On the shoulder of a manipulator's master arm, this part ties the arm to a 3/8 inch roller chain (ISO 606 no. 35) that runs 1:1 to another 18-tooth wheel and carries up to 50 Nm. It stands on the outer face of the arm's 3 mm aluminium wall, which is the datum and has a 27 mm bore, and turns with the arm about a fixed 12 mm pin on 12 × 24 × 6 mm ball bearings. The chain's middle plane lies 23 mm out, the housing's boss, 17 mm across, begins at 27.75 mm, and idlers on the same pin reach to 2.15 mm inside the datum; it runs indoors, and 80 are made a year.

With 18 teeth the pitch radius is 27.4 mm, so 50 Nm pulls the chain with 1.8 kN. That load lies 23 mm off a thin wall and would prise the wheel away from it. I therefore put a bearing at each end of the hub, one at the arm's wall and one under the chain, so that the pin takes the side load.

The piece is turned from C45, its 4.3 mm wide teeth are cut afterwards, and it is blackened. A spigot 2 mm long presses into the wall's bore and stops short of the idlers. Three 5 mm dowels at 19.5 mm radius carry the torque, about 850 N each, and three M4 screws between them only hold the wheel on.

The hub is 50 mm across for 14 mm, past the ends of those holes. It then drops to 44 mm so that the chain's side plates clear it. Between the bearings the bore narrows to 20 mm and gives both outer rings a shoulder.

CAD program (FreeCAD, mm):

```python
"""Shoulder sprocket. Has a bearing at each end, so that no side load prises it on the arm's wall. Three screws hold it on; 50 N m is 850 N on each of three dowels.
Z is the pin's axis, from the arm's middle plane: the wall's outer face, the datum, lies at z = 20, and the chain at z = 43."""

import math
import FreeCAD as App
import Part
from FreeCAD import Vector

CHAIN_PITCH, ROLLER_D, TEETH, TOOTH_T, TIP_R = 9.525, 5.08, 18, 4.3, 29.8
PITCH_R = CHAIN_PITCH / 2 / math.sin(math.pi / TEETH)
OUTER_CHAIN = 43
SPROCKET_HUB_R = 22
ARM_BEARING = 19
OUTER_BEARING = 41.65
BUSH_D = 27
PIVOT_SEAT = (24 - 0.01) / 2  # light press for bearing 6901
DRIVE_R = 19.5
DRIVE_HUB_R = 25
SPROCKET_STEP = 34
ARM_W = 40
ARM_MOUTH = 36
DOWEL_PLAY = 0.03
PITCHES = {2.5: 0.45, 3: 0.5, 4: 0.7, 5: 0.8, 6: 1, 8: 1.25}
Z = Vector(0, 0, 1)


def polar(r, angle, about=Vector(0, 0, 0)):
    return about + Vector(r * math.cos(math.radians(angle)), r * math.sin(math.radians(angle)), 0)


def section(*corners):
    """A half section (radius, height) to revolve about Z; a third number chamfers that corner."""
    points = []
    for k, corner in enumerate(corners):
        here = Vector(corner[0], 0, corner[1])
        if len(corner) > 2:
            for end in (corners[k - 1], corners[(k + 1) % len(corners)]):
                along = (Vector(end[0], 0, end[1]) - here).normalize()
                points.append(here + along * corner[2])
        else:
            points.append(here)
    return Part.Face(Part.makePolygon(points + [points[0]]))


def hole(d, depth, at):
    """A hole up from a point, with a drill's point."""
    return [Part.makeCylinder(d / 2, depth, at),
            Part.makeCone(d / 2, 0, 0.3 * d, at + Z * depth)]


def tapped(d, length, at):
    """A blind thread, drilled 1.6 pitches deeper."""
    core, depth = (d - PITCHES[d]) / 2, length + 1.6 * PITCHES[d]
    return [Part.makeCylinder(d / 2, length, at),
            Part.makeCylinder(core, depth, at),
            Part.makeCone(core, 0, 0.6 * core, at + Z * depth)]


def sprocket_gaps(w):
    """The roller seats of a sprocket that has one on +X."""
    step, seat = 360 / TEETH, ROLLER_D / 2 + 0.05
    flank, out = CHAIN_PITCH - seat, TIP_R + 0.3
    reach = math.degrees(math.acos((PITCH_R**2 + out**2 - flank**2) / (2 * PITCH_R * out)))
    low = [polar(seat, side * (90 + step / 2), Vector(PITCH_R, 0, 0)) for side in (1, -1)]
    high = [polar(out, side * (step - reach)) for side in (1, -1)]
    # each flank is centred on the next roller
    middle = []
    for k, side in enumerate((1, -1)):
        roller = polar(PITCH_R, side * step)
        middle.append(roller + ((low[k] + high[k]) * 0.5 - roller).normalize() * flank)
    outline = Part.Wire([
        Part.Arc(low[0], Vector(PITCH_R - seat, 0, 0), low[1]).toShape(),
        Part.Arc(low[1], middle[1], high[1]).toShape(),
        Part.LineSegment(high[1], high[0]).toShape(),
        Part.Arc(high[0], middle[0], low[0]).toShape(),
    ])
    gap = Part.Face(outline).extrude(Z * TOOTH_T).translated(Vector(0, 0, w - TOOTH_T / 2))
    return [gap.rotated(Vector(0, 0, 0), Z, k * step) for k in range(TEETH)]


def tooth_rim(w, below=SPROCKET_HUB_R, above=SPROCKET_HUB_R):
    return (below, w - TOOTH_T / 2), (TIP_R, w - TOOTH_T / 2), (TIP_R, w + TOOTH_T / 2), (above, w + TOOTH_T / 2)


def two_seats(face, seat, width, first, second):
    """A wheel's bore from its outer face inward: a land parts the bearings."""
    land = round(seat - 2)
    return (seat, face, 0.5), (seat, second), (land, second), (land, first + width), (seat, first + width)


DOWEL_ANGLES, DRIVE_SCREW_ANGLES = (0, 120, 240), (60, 180, 300)
ARM_SPIGOT = ((BUSH_D / 2 + 0.03, ARM_MOUTH / 2, 0.3), (BUSH_D / 2 + 0.03, ARM_W / 2))

face = OUTER_BEARING + 6
profile = section(
    (PIVOT_SEAT, ARM_MOUTH / 2, 0.3), *ARM_SPIGOT,
    (DRIVE_HUB_R, ARM_W / 2, 0.5), (DRIVE_HUB_R, SPROCKET_STEP), (SPROCKET_HUB_R, SPROCKET_STEP),
    *tooth_rim(OUTER_CHAIN, above=16), (16, face, 0.5),
    *two_seats(face, PIVOT_SEAT, 6, ARM_BEARING, OUTER_BEARING))
part = profile.revolve(Vector(0, 0, 0), Z, 360)
part = part.cut(sprocket_gaps(OUTER_CHAIN))

datum = Vector(0, 0, ARM_W / 2)
for a in DOWEL_ANGLES:
    part = part.cut(hole(5 + DOWEL_PLAY, 8, polar(DRIVE_R, a, datum)))
for a in DRIVE_SCREW_ANGLES:
    part = part.cut(tapped(4, 10.5, polar(DRIVE_R, a, datum)))

result = part
Part.show(result)
```
